- One rail lies along each side of a box plinth that carries a seated adult (800 N) on a vehicle deck.
- Datum: the rail's rear end; lengths run forward.
- Rear end: butts against a 30 mm corner cube, which takes an M8 screw along the rail's axis.
- On top: 30 mm square posts centred at 415 and 750. Each has an M8 thread in its end.
- Inner side: a 30 mm square cross rail centred at 750, also threaded M8 in its end.
- Below: the deck supports the rail from 185 forward. The rear overhangs, and up to 130 N comes down on the cube, 15 behind the datum. M8 screws come up through the deck at 270 and 580.
- The top must also take the feet of panel bars 8 thick, anywhere between the datum and the front post.
- The front must end flush with the front post.
- No welding. Indoor use; 2 needed each year.

Posts and panel bars meet this rail on top, the cross rail on its inner side and the deck screws from below. A 30 mm slotted profile in 6063-T6 serves them all without welding: slot nuts take the deck screws, and the top slot takes the panel bars. It is sawn to 765, which ends flush with the post centred at 750.

Each post is held by a button screw in its end, whose head slides into the rail's slot. The key has to reach that head from the far side, so 7 mm holes go right through the rail, upright at 415 and 750. A level hole at 750 does the same for the cross rail. The two cross in the core, and the deck below carries the rail there.

The ends are tapped M8, 22 deep, and the rear one takes the cube's screw. Strength doesn't decide the section: at the deck's edge the overhang gives 130 × 0.2 = 26 N m, about 11 MPa.

The part in FreeCAD (millimetres):

```python
"""Plinth bottom rail: z runs forward from its rear end, y is up and x is level across it."""

import FreeCAD as App
import Part
from FreeCAD import Vector

X = Vector(1, 0, 0)
Y = Vector(0, 1, 0)
Z = Vector(0, 0, 1)
BOX = 30  # slot 8 profile
POSTS_X = (-815, -385, -50)
SLOT = (2.2, 8.25, 5.2, 9)  # slot 8: lip, half width of the room, its straight depth, whole depth
CORE_D = 6.8
END_THREAD = 22
KEY_HOLE = 7

length = POSTS_X[2] - POSTS_X[0]
cross_holes = [(x - POSTS_X[0] - BOX / 2, way) for way, xs in ((Y, POSTS_X[1:]), (X, POSTS_X[2:])) for x in xs]


def hole(d, z0, z1):
    return Part.makeCylinder(d / 2, z1 - z0, Vector(0, 0, z0))


def profile(length):
    lip, room, straight, deep = SLOT
    half = BOX / 2
    flank = [(half + 1, 4.1), (half - lip, 4.1), (half - lip, room), (half - straight, room), (half - deep, room - deep + straight)]
    outline = flank + [(x, -y) for x, y in flank[::-1]]
    points = [Vector(x, y, 0) for x, y in outline + outline[:1]]
    slot = Part.Face(Part.makePolygon(points)).extrude(Z * length)

    bar = Part.makeBox(BOX, BOX, length, Vector(-half, -half, 0))
    bar = bar.makeFillet(2, [e for e in bar.Edges if e.BoundBox.ZLength > length / 2])
    for angle in (0, 90, 180, 270):
        bar = bar.cut(slot.rotated(Vector(0, 0, 0), Z, angle))
    return bar.cut(hole(CORE_D, 0, length))


member = profile(length)
member = member.cut(hole(8, 0, END_THREAD))
member = member.cut(hole(8, length - END_THREAD, length))
for z, way in cross_holes:
    member = member.cut(Part.makeCylinder(KEY_HOLE / 2, 2 * BOX, Vector(0, 0, z) - way * BOX, way))

result = member
Part.show(result)
```
